The gripping arms of a forestry head swing on greased steel pins in the frame. Each pivot boss takes two of these bushes, one from each end.

- Boss: 50 mm long, bore 55 mm, 80 mm outside.
- Pin: 44.9 mm, hardened and ground. Grease comes out of it through a 4 mm hole at the middle of the boss, at two of the bosses 2.5 mm to one side of the middle, and must reach both bushes.
- The arm's steel lugs stand 60 mm apart (65 mm at one boss), with the boss between them. They must not rub on it; about 1 mm of play a side is right.
- Load on each bush: up to 50 kN across the pin. Thrust along the pin: up to 21 kN.
- Motion: 69°, slow, all day, in mud.
- A dealer must be able to change it.
- Needed: 1,200 a year.

Slow swinging under high load, with grease and dirt, suits phosphor bronze, and a bronze bush can be pressed out when worn. It is turned from tube.

The thrust needs a collar. The lugs leave as little as 5 mm beside the boss, so a 4 mm flange keeps 1 mm of play. At 74 mm across it has about 2,450 mm² of face, and 21 kN gives under 9 MPa.

The body goes 22 mm into the boss. Two bushes then leave a ring of 6 mm between them, just where the pin lets the grease out. A hole 2.5 mm off the middle still opens into it over 2.5 of its 4 mm, and over 1.5 mm when the arm has taken up its play. The ring feeds both, so the bush needs no groove of its own.

The bore runs through flange and body and bears on 24.5 mm between its chamfers: 50 kN / (45 × 24.5) = 45 MPa. An interference of 0.06 mm holds the bush.

The part in CadQuery (millimetres):

```python
"""Pivot bush."""

import cadquery as cq

FIRM = 0.06
PIN_D, BUSH_D = 45, 55
BOSS_L = 50
BUSH_FLANGE_T = 4

inner_edge = cq.selectors.RadiusNthSelector(0)

sleeve = (
    cq.Workplane("XY", origin=(0, 0, -BUSH_FLANGE_T))
    .circle(74 / 2)
    .extrude(BUSH_FLANGE_T)
    .faces("<Z")
    .edges()
    .chamfer(0.5)
    .faces(">Z")
    .workplane()
    .circle((BUSH_D + FIRM) / 2)
    .extrude(BOSS_L / 2 - 3)
    .faces(">Z")
    .edges()
    .chamfer(0.8)
    .faces(">Z")
    .workplane()
    .hole(PIN_D)
    .faces("<Z")
    .edges(inner_edge)
    .chamfer(1)
    .faces(">Z")
    .edges(inner_edge)
    .chamfer(0.5)
)

result = sleeve
```
